- Grips a 6 mm steel pipe, or a probe with an insulated 6 mm stem, so that it stays at its set height in a bioreactor's lid. The grip must not mark either, and must let go when slackened.
- It sits in a bored steel body. Heights are from the floor of the bore.
- Up to 2.5 mm: an O-ring that seals the pipe and must not be pressed.
- From 2.8 to 3.7 mm: a cone of 40° included angle, opening from 8.3 to 9 mm. Above it the bore is 9 mm.
- From above, a hollow screw with a flat end 8.8 mm across presses down. It is M10 x 1, tightened by hand to 0.4 N m, and its end stands at about 7 mm.
- Steam at 121 °C, assembled, after every batch.
- Annual quantity: 600, for 300 lids.

The grip has to close on the pipe, open again by itself and leave no mark. A steel ring would score the probe's insulation. PEEK is softer than the pipe, springs back, and keeps its shape in 121 °C steam. At 600 a year it is turned from rod, and the slit is milled.

The bore is 6 mm, the pipe's own size. A 1 mm slit through one side lets the ring close by up to 1 / π = 0.3 mm in diameter, which covers the scatter of pipes and stems.

The nose tapers from 8.9 to 8.1 mm at 40°, like its seat, so it bears on a surface instead of an edge. Its tip stops 2.5 mm above the bore's floor and leaves the O-ring alone. The 8.9 mm body slides in the 9 mm bore, and its 4.5 mm length brings the top face to the screw's end.

At 0.4 N m the screw pushes with 0.4 / (0.2 x 0.010) = 200 N. The resulting hold on a steel pipe is estimated at 65 N, still to be tested.

The part in CadQuery (millimetres):

```python
"""Gland ferrule, nose down. z = 0 is its tip, 2.5 mm above the floor of the bore."""

from math import radians, tan
import cadquery as cq

FERRULE_D, FERRULE_TIP, FERRULE_L, FERRULE_CONE, FERRULE_SLIT = 8.9, 8.1, 4.5, 40, 1
FERRULE_TAPER = 2 * tan(radians(FERRULE_CONE / 2))
FERRULE = [(FERRULE_TIP, 0), (FERRULE_D, (FERRULE_D - FERRULE_TIP) / FERRULE_TAPER), (FERRULE_D, FERRULE_L)]
PIPE_D = 6

slit = cq.Workplane("XY").box(FERRULE_D, FERRULE_SLIT, FERRULE_L, centered=(False, True, False))

ferrule = (
    cq.Workplane("XZ")
    .polyline([(PIPE_D / 2, 0), *[(d / 2, z) for d, z in FERRULE], (PIPE_D / 2, FERRULE_L)])
    .close()
    .revolve(360, (0, 0, 0), (0, 1, 0))
    .cut(slit)
)

result = ferrule
```
